A magnetic angle sensor in a servo motor must be screened from outside fields by a cover that goes on after it, from behind. Distances run rearward from the motor's flange face: the sensor's magnet ends at 53.5, the round board, 29.6 mm across, lies at 55.5 to 56.5, and two posts, 4.2 mm across at radius 11.6 and 135° and 315°, end at 61.5 with M2 threads. On the +y side a board tab from x = -8 to 5.6 leads outward and carries a socket up to 59, and a plastic wall from x = -8.2 to 4.2 reaches back to 52.5. The room round it is 34 mm wide and ends at 64.5; 50,000 are needed a year.

A screen against magnetic fields has to be of soft magnetic steel and as closed as possible. A cup drawn from 0.5 mm DC01 has no seams, and it is shallow enough for a single draw. Zinc plating protects it.

The inside is 30.6 mm wide, 0.5 mm clear of the board all round. The rim reaches forward to 52 mm, past the board and over the end of the magnet. The bottom rests on the two posts, with 2.3 mm holes for their screws. Its 1.5 mm corner radius leaves a flat out to 13.8 mm, and the posts reach 13.7 mm.

One slot lets the tab, the socket and the plastic wall through. It is open to the rim, so the can slides straight on over the finished board. At 14.8 mm wide it clears the tab by 0.6 mm a side and the wall by 0.4 mm, and it ends at 59.8 mm, just behind the socket.

The part in CadQuery (millimetres):

```python
"""Encoder can. Screens the sensor from outside fields. Its slot is open to the rim, and slides over the board's tab and socket."""

import math
import cadquery as cq

POST_R = 11.6
CAN_POSTS = (135, 315)
SOCKET_X = -1.2
CAN_ID, CAN_T, CAN_R, CAN_Z, CAN_TOP = 30.6, 0.5, 1.5, 52, 61.5
CAN_SLOT_W, CAN_SLOT_Z = 14.8, 59.8
M2_CLEAR = 2.3


def polar(radius, angle):
    return radius * math.cos(math.radians(angle)), radius * math.sin(math.radians(angle))


def can_body(grown, rim):
    """The room in the can, or with grown its outside. The inside of its bottom lies on z = 0."""
    return (
        cq.Workplane("XY", origin=(0, 0, rim))
        .circle(CAN_ID / 2 + grown)
        .extrude(grown - rim)
        .faces(">Z")
        .edges()
        .fillet(CAN_R + grown)
    )


rim = CAN_Z - CAN_TOP

holes = (
    cq.Workplane("XY", origin=(0, 0, -1))
    .pushPoints([polar(POST_R, angle) for angle in CAN_POSTS])
    .circle(M2_CLEAR / 2)
    .extrude(2)
)

slot_bottom = rim - 0.3
slot = (
    cq.Workplane("XZ", origin=(SOCKET_X - CAN_SLOT_W / 2, 0, slot_bottom))
    .rect(CAN_SLOT_W, CAN_SLOT_Z - CAN_TOP - slot_bottom, centered=False)
    .extrude(-CAN_ID)
    .edges("|Y and >Z")
    .fillet(1)
)

result = can_body(CAN_T, rim).cut(can_body(0, rim)).cut(holes).cut(slot)
```
